A camera gimbal hangs on a hollow bent arm, split along its middle plane. A metal half carries the load; this part closes the other side over the wires. Datum: the middle of the camera head, y aft, z up, with the split at x = 0 and this part at +x.

The metal half is a band 7 wide along (y, z) = (10, 43.9), (30, 33.4), (54.8, 16), (54.8, 0), with M1.6 threads at (34.5, 36.3) and (44.3, 29.4). At the lower end it holds half of a motor, 20 across, on the y axis from y = 46.5 to 53.5, in a housing 23 across that ends at y = 59. At the upper end it grips a hub, 12 across, on a vertical axis at y = 10 from z = 42.7 to 48.2. From z = 47.55 on the hub widens to a shoulder 14 across, which rests on the rim of its seat. The hub has an M1.6 cross thread facing this part at z = 44.2.

A bundle 1.7 thick runs from end to end. At (42.4, 24.7) a rubber grip, 4.6 wide and 4 long, holds it and stands 2 into this part. Toward this arm the head sweeps a radius of 39 mm; its lower front corners lie 40 mm out, but the tilt stops keep them away from the arm. Outdoors, 20,000 a year.

Since the metal half carries head and motors, the cover can be light. I mould it in PC-ABS with 1.2 mm walls, which grow to 1.45 round the motor and 1.95 round the hub; a second casting would add moving mass and cost without need.

It continues the metal half's outline so that the two read as one arm: a channel 7 wide and 6 deep, half a housing round the motor, and half a cup round the hub. Inside, the channel is 4.5 wide at the split and 3.9 at its floor, which is enough for the bundle and squeezes its rubber grip by up to 0.3. The half-round seats are 0.05 larger in radius than motor and hub, which leaves room for adhesive. The lowest face of the cup lies at z = 40, just outside the head's sweep.

Two lugs, 1.8 thick with 1.9 holes, take the screws into the metal half. A third screw goes through a boss beside the cup into the hub's cross thread, so this side also helps to keep the hub from turning. Everything opens toward the split, and the limb's sides lean by 4°, so the mould needs no slides.

The model, in CadQuery:

```python
"""Pan arm cover."""

import math
import cadquery as cq

PAN_BACK = 10
SERVO_D = 20
SERVO_HUB = 12
SERVO_SHOULDER = 0.65
CUP_L = 8.2
CROSS_AT, CROSS_SEAT = 4, 8.6  # the screws that pin each rotor: from the stator's face, and their heads from the axis
ROLL_FACE = 46.5
PAN_FACE = 48.2
BARREL_D = 23
ROLL_END = 59
HUB_D = 16
GIMBAL_WALL = 1.2
LIMB_T = 7
LIMB_W = 12
PAN_PATH = [(PAN_BACK, 43.9), (30, 33.4), (54.8, 16), (54.8, 0)]  # it keeps 40 from the head's middle; toward this arm the head sweeps 38.7
PAN_SCREWS = [(34.5, 36.3), (44.3, 29.4)]


def bends(corners):
    """Each corner with its radius, the ways in and out, and the angle that it turns."""
    points = [cq.Vector(u, v) for u, v, _ in corners]
    for k, point in enumerate(points):
        a, b = (point - points[k - 1]).normalized(), (points[(k + 1) % len(points)] - point).normalized()
        yield point, corners[k][2], a, b, math.atan2(a.cross(b).z, a.dot(b))


def inset(corners, by):
    moved = []
    for point, r, a, b, turn in bends(corners):
        point = point + cq.Vector(-a.y - b.y, a.x + b.x) * (by / (1 + a.dot(b)))
        moved.append((point.x, point.y, max(r - math.copysign(1, turn) * by, 0.2) if r else 0))
    return moved


def outline(corners, plane):
    """A closed wire through the corners (u, v, radius), anticlockwise."""
    ends = []
    for point, r, a, b, turn in bends(corners):
        back = r * math.tan(abs(turn) / 2)
        crown = point + (b - a).normalized() * (r / math.cos(turn / 2) - r) if r else None
        ends.append((point - a * back, crown, point + b * back))
    wire = cq.Workplane(plane).moveTo(ends[-1][2].x, ends[-1][2].y)
    for start, crown, end in ends:
        wire = wire.lineTo(start.x, start.y)
        if crown is not None:
            wire = wire.threePointArc(crown, end)
    return wire.close()


def lean(height, angle):
    return abs(height) * math.tan(math.radians(angle))


def turned(corners, plane):
    """The outline (r, z, radius) revolved about the plane's y axis."""
    corners = [(*c, 0)[:3] for c in corners]
    return outline(corners, plane).revolve(360, (0, 0, 0), (0, 1, 0))


def bosses(places, d, x0, x1, draft):
    """Bosses, d across at x0 and narrowing toward x1."""
    cone = cq.Solid.makeCone(d / 2, d / 2 - lean(x1 - x0, draft), x1 - x0)
    return cq.Workplane("YZ", origin=(x0, 0, 0)).pushPoints(places).eachpoint(lambda loc: cone.moved(loc), True)


def holes(places, d, x0, x1):
    return cq.Workplane("YZ", origin=(x0, 0, 0)).pushPoints(places).circle(d / 2).extrude(x1 - x0)


BOND = 0.05  # glue line round the motors
LUG_D, LUG_T = 5, 1.8


def motor_cup(face, end, wall):
    """Half profile of the cup round a stator, or of the room in it."""
    r = BARREL_D / 2
    if wall:
        return [(0, face - 1), (SERVO_D / 2 + BOND, face - 1), (SERVO_D / 2 + BOND, end - wall - 0.6, 0.8), (1, end - wall), (0, end - wall)]
    return [(0, face - 0.7), (1, face - 0.7), (r, face - 0.3), (r, end - 0.5, 1.6), (1, end), (0, end)]


def rotor_cup(face, wall):
    """The same for the cup that a rotor's hub is bonded and screwed in."""
    floor, mouth = face - CUP_L, face - SERVO_SHOULDER
    if wall:
        return [(0, floor + wall), (1, floor + wall), (SERVO_HUB / 2 + BOND, floor + 0.4 + wall, 0.8), (SERVO_HUB / 2 + BOND, face), (0, face)]
    return [(0, floor), (1, floor), (HUB_D / 2, floor + 0.3, 1.2), (HUB_D / 2, mouth - 0.07), (1, mouth + 0.18), (0, mouth + 0.18)]


def limb(path, wall):
    """One half of a hollow limb along a path of (u, v, radius): a drafted band with round shoulders."""
    half, sides = LIMB_T / 2 - wall, []
    for line in (path, path[::-1]):
        points = [cq.Vector(u, v) for u, v, _ in line]
        a, b = (points[1] - points[0]).normalized(), (points[-1] - points[-2]).normalized()
        first, last = points[0] + cq.Vector(a.y, -a.x) * half, points[-1] + cq.Vector(b.y, -b.x) * half
        sides += [(first.x, first.y, 0), *inset(line, -half)[1:-1], (last.x, last.y, 0)]
    x0, x1 = -(0.2 + wall / 4), LIMB_W / 2 - wall
    base = outline(sides, cq.Plane.named("YZ", (x0, 0, 0))).val()
    crest = outline(inset(sides, lean(x1 - x0, 4)), cq.Plane.named("YZ", (x1, 0, 0))).val()
    band = cq.Workplane(obj=cq.Solid.makeLoft([base, crest], True))
    # the long edges of the crest, without those across its two ends
    shoulders = band.faces(">X").edges().filter(lambda e: e.Center().y > PAN_BACK + 1 and e.Center().z > 1)
    return shoulders.fillet(2.2 - wall)


def pan_arm_skin(wall=0):
    path = [(*point, r) for point, r in zip(PAN_PATH, (0, 30, 10, 0))]
    roll = cq.Plane(origin=(0, 0, 0), xDir=(-1, 0, 0), normal=(0, 0, -1))
    pan = cq.Plane(origin=(0, PAN_BACK, 0), xDir=(-1, 0, 0), normal=(0, 1, 0))
    return [limb(path, wall), turned(motor_cup(ROLL_FACE, ROLL_END, wall), roll), turned(rotor_cup(PAN_FACE, wall), pan)]


PAN_CROSS = [(PAN_BACK, PAN_FACE - CROSS_AT)]

deep, hole = LUG_T, 1.9
band, motor, rotor = pan_arm_skin()
half = (
    band.union(motor)
    .union(rotor)
    .union(bosses(PAN_SCREWS, LUG_D, -0.1, deep, 3))
    .union(bosses(PAN_CROSS, 4.2, 5.5, CROSS_SEAT, 5))
    .intersect(cq.Workplane("YZ").rect(700, 700).extrude(30))
)
for room in pan_arm_skin(GIMBAL_WALL):
    half = half.cut(room)
half = half.cut(holes(PAN_SCREWS, hole, -1, deep + 0.1)).cut(holes(PAN_CROSS, 1.8, 4, CROSS_SEAT))

result = half
```
